The seat of our weight bench rests on a single beam, 50.8 mm square, and would rock on it. A bracket on each flank has to steady the board.

Take the upper edge of the beam's flank as datum. The board's underside is level with the beam's top and runs out over the bracket. An M8 screw goes up into the board 34.6 out from the flank. Another M8 screw crosses the beam 25.4 below its top, in the same cross-section, and clamps both brackets against the flanks.

When the user leans 50 mm off centre, one bracket sees about 300 N at the board's screw, up or down. The place is indoors and gets some sweat. The same bracket must serve both sides. Quantity: 40,000 a year.

Two flat faces at right angles, each with one screw, make this an angle bent from strip: S235, 38 mm wide and 3.04 mm thick, stamped, bent once and powder coated.

Both legs are 48 mm long. The upper leg lies flush with the beam's top, so the board bears on beam and brackets together. It reaches 13 mm past the board's screw, and the other leg runs well below the cross screw.

The 300 N acts 33 mm from the middle of the upright leg, about 10 N·m. On 38 x 3.04 mm that is some 170 MPa; across the screw's hole it can reach 220 MPa, just under the 235 MPa yield.

The holes are 9 mm, which gives the M8 screws 0.5 mm a side to line up with board and beam. They lie on the strip's centreline, so one bracket, turned round, fits either flank. The free corners are rounded to 6 mm, as hands reach under the seat.

CAD program (OpenSCAD, mm):

```openscad
/* Seat bracket. */

$fn = 96;

SHEET = 3.04;
TUBE = 50.8;
M8_HOLE = 9;
CORNER = 6;
BRACKET_W = 38;
BRACKET_LEG = 48;
BRACKET_SCREW_Y = 60;

eps = 0.01;

function arc(c, r, from, to, steps = $fn / 4) = [
    for (i = [0 : steps])
        let (a = from + (to - from) * i / steps)
        c + r * [cos(a), sin(a)]
];

module side_profile() {
    // the bend, outside and inside
    bend = [2 * SHEET, -2 * SHEET];

    polygon(concat(
        [[BRACKET_LEG, 0], [BRACKET_LEG, -SHEET]],
        arc(bend, SHEET, 90, 180),
        [[SHEET, -BRACKET_LEG], [0, -BRACKET_LEG]],
        arc(bend, 2 * SHEET, 180, 90)
    ));
}

// face of one leg, from the bend along +y, extruded through the whole bracket
module leg(hole_y) {
    translate([0, 0, -eps])
        linear_extrude(BRACKET_LEG + 2 * eps)
            difference() {
                hull() {
                    translate([-BRACKET_W / 2, -eps])
                        square([BRACKET_W, BRACKET_LEG - CORNER + eps]);
                    // the corners of both legs
                    for (side = [-1, 1])
                        translate([side * (BRACKET_W / 2 - CORNER), BRACKET_LEG - CORNER])
                            circle(r = CORNER);
                }
                translate([0, hole_y])
                    circle(d = M8_HOLE);
            }
}

module bracket() {
    intersection() {
        rotate([90, 0, 90])
            linear_extrude(BRACKET_W + 2 * eps, center = true)
                side_profile();

        // horizontal leg
        translate([0, 0, -BRACKET_LEG])
            leg(BRACKET_SCREW_Y - TUBE / 2);

        // vertical leg
        rotate([-90, 0, 0])
            leg(TUBE / 2);
    }
}

bracket();
```
